If a lifting chain goes slack, a stacker's fork carriage must come to rest on the mast it runs in, and not slide out of its foot. One stop sits at the foot of each of the two channels.

Datum: the channel's foot, the back of its web, and its centre line.
- Channel 83 by 36, 10 thick, open toward the truck's middle.
- The carriage's side plate, 15 thick, runs from 39 to 54 inside the web's back, and from 28 ahead of the centre line to 44.5 behind it.
- In normal use the plate's lower edge stays 3 above the foot.
- Half of a 1,138 kg carriage and load may rest here: 5.6 kN.
- The chassis lies 22 below the foot, and a cross plate of the carriage begins 44.5 behind the centre line.
- 600 a year.

The side plate hangs 3 mm inboard of the channel's flanges, so nothing at the foot would catch it. The stop is a plate welded across the channel's end that reaches in under it.

I cut it by laser from 10 mm S355: 65.5 by 57. It starts at the web's back and ends 3 past the side plate's inner face, so the full 15 mm thickness lands on it. Its rear edge is flush with the channel, 3 short of the carriage's cross plate. Underneath, 12 mm remain to the chassis.

The side plate's middle presses 36.5 in from the web's inner face. Taken as a cantilever from the web alone, that is 5.6 kN × 36.5 = 204 Nm on 65.5 × 10² / 6 = 1,090 mm³, or 187 MPa. The rear flange shortens the overhang, so the true stress is lower. The plain rectangle fits either side.

The model, in CadQuery:

```python
"""Carriage stop. The channel's centre line is x = 281.5, its web's back y = 262 and its foot z = 10, the plate's top; x points to the rear, y away from the truck's middle."""

import cadquery as cq

FINGER_GAP = 25  # ISO 13854, for fingers: the channels rise this far behind the truck's sensor post
POST_X = 195
POST = (40, 200)
POST_BACK = POST_X + POST[0] / 2
CHANNEL, CHANNEL_WALL = (83, 36), 10
INNER_X = POST_BACK + FINGER_GAP + CHANNEL[0] / 2
INNER_Y = 262
MAST_PLATE_T = 15
ROLLER_REACH = 29
CHEEK_Y = INNER_Y - CHANNEL_WALL - ROLLER_REACH
TIE_T = 10


def slab(t, x0, x1, y0, y1):
    return cq.Workplane("XY", origin=(x0, y0, 0)).box(x1 - x0, y1 - y0, t, centered=False)


result = slab(TIE_T, INNER_X - 24, INNER_X + CHANNEL[0] / 2, CHEEK_Y - MAST_PLATE_T - 3, INNER_Y)
```
